A slide-in battery pack has to feed a small drone's circuit board. This part joins one pole. Datum: centre of a slot in the board, z = 0 on the board's underside, y toward the pack. Millimetres.

1. The board is 0.8 thick; its slot is 3.2 × 1, long side across y. The joint there is soldered and must not carry the spring's force.
2. The pack's flat pad stops at y 4.6 and spans z −6.9 to −15.7. The pack's front wall stands before it, from y 3.35 to 4.35, with a window to reach through: 5.1 wide at its top, z −6.7, and 4.3 at its foot, z −14.5. The pack arrives along y.
3. A fixed wall lies 0.13 behind the slot's centre, from z −7.3 to the floor at −17.6. Guides on it are 4.05 apart.
4. Current: 4.2 A in hover, 7 A at full throttle, limited to 10 A.
5. It must keep touching under vibration and through many pack changes.
6. 200,000 a year.

Seven amps through a springy strip points to phosphor bronze, stamped from 0.25 mm sheet and gold-plated. At 3.8 mm wide the section is 0.95 mm². The path to the pad is about 25 mm, some 3 mΩ, so full throttle loses roughly 20 mV.

The shape is a hairpin. A straight leg runs down from the board and lies flat against the wall, which takes the push, so the solder doesn't. At the bottom the strip turns back, and a 6.2 mm arm rises at 25° to the leg until its bend meets the pad. The last 1.4 mm turns away, so no sharp end scrapes the pack.

At the top the strip narrows to a 3.0 mm tab that passes the slot, and its shoulders stop against the board. The hairpin is drawn as it sits with the pack home. The tool forms it about 8° more open, for an estimated 2 N that has still to be tested.

The part in OpenSCAD (millimetres):

```openscad
// Battery contact.
// Origin: the end of its solder tab; it runs along +x, which is down when fitted.
// The board's underside is at x = 1.8, and the pack lies toward -y, against the brief's y

$fn = 96;
eps = 0.01;

BOARD_T = 0.8;
CONTACT_T = 0.25;
CONTACT_WIDTH = 3.8;
CONTACT_R = 0.6;
CONTACT_TAB = 3.0;
CONTACT_PATH = [18, -90, 0.4, -65, 6.2, -55, 1.4];  // a hairpin: straights and bends in turn, from the solder tab down

CONTACT_TAB_LENGTH = BOARD_T + 1;

function polar(r, angle) = [r * cos(angle), r * sin(angle)];

function reverse(points) = [for (i = [len(points) - 1 : -1 : 0]) points[i]];

// One edge of a bent strip, offset to the left of its centreline (to the right if negative).
function strip_edge(path, offset, radius, k = 0, at = [0, 0], way = 0) =
    k == len(path) ? [] :
    k % 2 == 0 ?
        let (end = at + polar(path[k], way), out = polar(offset, way + 90))
        concat([at + out, end + out],
               strip_edge(path, offset, radius, k + 1, end, way)) :
        let (
            turn = path[k],
            r = sign(turn) * radius,
            centre = at + polar(r, way + 90),
            n = ceil($fn * abs(turn) / 360)
        )
        concat([for (i = [1 : n - 1]) centre - polar(r - offset, way + 90 + turn * i / n)],
               strip_edge(path, offset, radius, k + 1,
                          centre - polar(r, way + 90 + turn), way + turn));

// The edge view of a strip that starts at the origin along +x: straights and bends (degrees, + to the left) in turn.
module bent_strip(path, t, radius) {
    polygon(concat(
        strip_edge(path, t / 2, radius + t / 2),
        reverse(strip_edge(path, -t / 2, radius + t / 2))
    ));
}

module battery_contact() {
    difference() {
        linear_extrude(CONTACT_WIDTH, center = true)
            bent_strip(CONTACT_PATH, CONTACT_T, CONTACT_R);
        // the solder tab is narrower than the strip
        for (side = [0, 1])
            mirror([0, 0, side])
                translate([-eps, -1, CONTACT_TAB / 2])
                    cube([CONTACT_TAB_LENGTH + eps, 2, CONTACT_WIDTH - CONTACT_TAB / 2]);
    }
}

battery_contact();
```
